Each shoulder of our robot has a plastic cover on a flat metal face, and spray must stay out (IP65). I'd like you to do the seal.

The origin is the joint's axis. The cover's edge is an arc of radius 84 mm round it. The tail ends in a straight edge at x = −136, 70 mm wide before its corners are rounded to 24 mm, and straight flanks run from there tangent to the arc. The cover's rim is only 3 mm wide, with bosses round its screws.

The screws have 5 mm shoulders that stop on the metal and leave a gap of 1 mm. They stand at (76, 0), (0, ±76) and (−105, ±37). Cables move about inside. The cover is plastic and bends if pushed hard. There are two per robot, so 3,000 a year.

Only five screws hold a long plastic rim, so the seal has to be soft or the cover will bow between them. Closed-cell foam is soft and soaks up no water. At 1.5 mm thick it is squeezed by a third in the 1 mm gap, enough to follow a moulded rim that isn't quite flat.

It is cut on a steel-rule die to the cover's own outline. The band is at least 4 mm wide, 1 mm more than the rim on the inside. Laid 1 mm off, it still bears on at least 2 mm of the rim all round, and the middle stays free for the cables.

At each screw the band widens inward into a land 11.2 mm wide, so there are 3.2 mm of foam round the hole. The holes are 4.8 mm for a 5 mm shoulder: the foam grips the screw and closes the leak along it. It also holds the gasket in place during fitting.

The part in CadQuery (millimetres):

```python
"""Column gasket."""

from math import acos, atan2, cos, degrees, hypot, radians, sin
import cadquery as cq

GASKET = 1
RADIUS, LENGTH, TAIL, CORNER = 84, 136, 35, 24
SCREW, INSET, STATIONS = 4, 8, (-105,)
SHOULDER_SCREWS = {3: (4, 6, 5), 4: (5, 7.5, 7)}  # diameter of shoulder and head, length of thread
FOAM_SQUEEZE = 0.5


def polar(radius, angle):
    return radius * cos(radians(angle)), radius * sin(radians(angle))


def flank(inset):
    """A cover's straight edge: from the tail's corner to where it meets the round end."""
    corner, radius = (inset - LENGTH, TAIL - inset), RADIUS - inset
    angle = atan2(corner[1], corner[0]) - acos(radius / hypot(*corner))
    return corner, (radius * cos(angle), radius * sin(angle))


def cover_plate(thickness, inset=0):
    (x0, y0), (x1, y1) = flank(inset)
    return (
        cq.Workplane("XY")
        .moveTo(x1, y1)
        .lineTo(x0, y0)
        .lineTo(x0, -y0)
        .lineTo(x1, -y1)
        .threePointArc((RADIUS - inset, 0), (x1, y1))
        .close()
        .extrude(thickness)
        .edges("|Z and <X")
        .fillet(max(CORNER - inset, 4))
    )


def cover_screws():
    """Each screw's place, and the direction from it out to the cover's edge. The three round the joint come first."""
    (x0, y0), (x1, y1) = flank(INSET)
    return ([(*polar(RADIUS - INSET, angle), angle) for angle in (0, 90, -90)]
            + [(x, side * (y0 + (y1 - y0) * (x - x0) / (x1 - x0)), side * degrees(atan2(y1, x1))) for x in STATIONS for side in (1, -1)])


thickness = GASKET + FOAM_SQUEEZE
shoulder = SHOULDER_SCREWS[SCREW][0]

window = cover_plate(thickness, 4)
for x, y, angle in cover_screws():
    tab = (
        cq.Workplane("XY", origin=(x, y, 0))
        .transformed(rotate=(0, 0, angle))
        .center(4, 0)
        .slot2D(8 + shoulder + 6.2, shoulder + 6.2)
        .extrude(thickness)
    )
    window = window.cut(tab)

holes = (
    cq.Workplane("XY")
    .pushPoints([screw[:2] for screw in cover_screws()])
    .circle(shoulder / 2 - 0.1)
    .extrude(thickness)
)

result = cover_plate(thickness).cut(window).cut(holes)
```
